Two side frames of a toilet support are joined across the front by rails whose ends sleeve over 22 mm stubs, each tipped with a sprung plastic guide 23.0 mm across. The stubs stand on posts whose axes are 442 mm apart at the narrowest setting, where a 6 mm pin locks each stub 46 mm from its post's axis, and the weld at its root reaches out to 17 mm. A plastic collar adds 3 mm beyond each rail end and covers 15 mm of its outside, next to a clip 17 mm wide that is centred on the pin. Each rail sees up to 1.1 kN of pull and 23 N·m of bending in a wet bathroom; 40,000 are needed a year. The posts are 6061 tube, 26 × 1.6 mm.

The posts' own 6061 tube, 26 × 1.6 mm, sleeves over the stubs: its 22.8 mm bore squeezes the guides by 0.1 mm a side. Strength is no issue. Bending at mid-length is 23 N·m over 705 mm³, or 33 MPa; at a pin hole 102 mm² remains, so 1.1 kN gives 11 MPa of direct pull.

The pins are 442 − 2 × 46 = 350 mm apart, so the holes lie 175 mm either side of the middle. Each is 24 mm from the end: 15 mm for the collar, 8.5 mm for half the clip and 0.5 mm between them. That makes the rail 398 mm long. At the narrowest setting its end is 22 mm from the post's axis, and the collar stops 2 mm short of the weld.

Holes are 6.5 mm, to pass a 6 mm pin after powder coating. Both ends are drilled in one jig so that the holes line up. The ends are plugged for coating, which keeps the bores bare for the guides.

The model, in CadQuery:

```python
"""Rail."""

import cadquery as cq

TUBE_D = 26
TUBE_WALL = 1.6
HOLE_D = 6.5
RAIL_LENGTH, RAIL_HOLE_AT = 398, 24
RAIL_PIN_X = RAIL_LENGTH / 2 - RAIL_HOLE_AT
d = TUBE_D
wall = TUBE_WALL
start = -RAIL_LENGTH / 2
end = RAIL_LENGTH / 2
holes = (-RAIL_PIN_X, RAIL_PIN_X)

tube = (
    cq.Workplane("XY")
    .workplane(offset=start)
    .circle(d / 2)
    .circle(d / 2 - wall)
    .extrude(end - start)
)
pins = (
    cq.Workplane("XZ")
    .pushPoints([(0, z) for z in holes])
    .circle(HOLE_D / 2)
    .extrude(d, both=True)
)

result = tube.cut(pins)
```
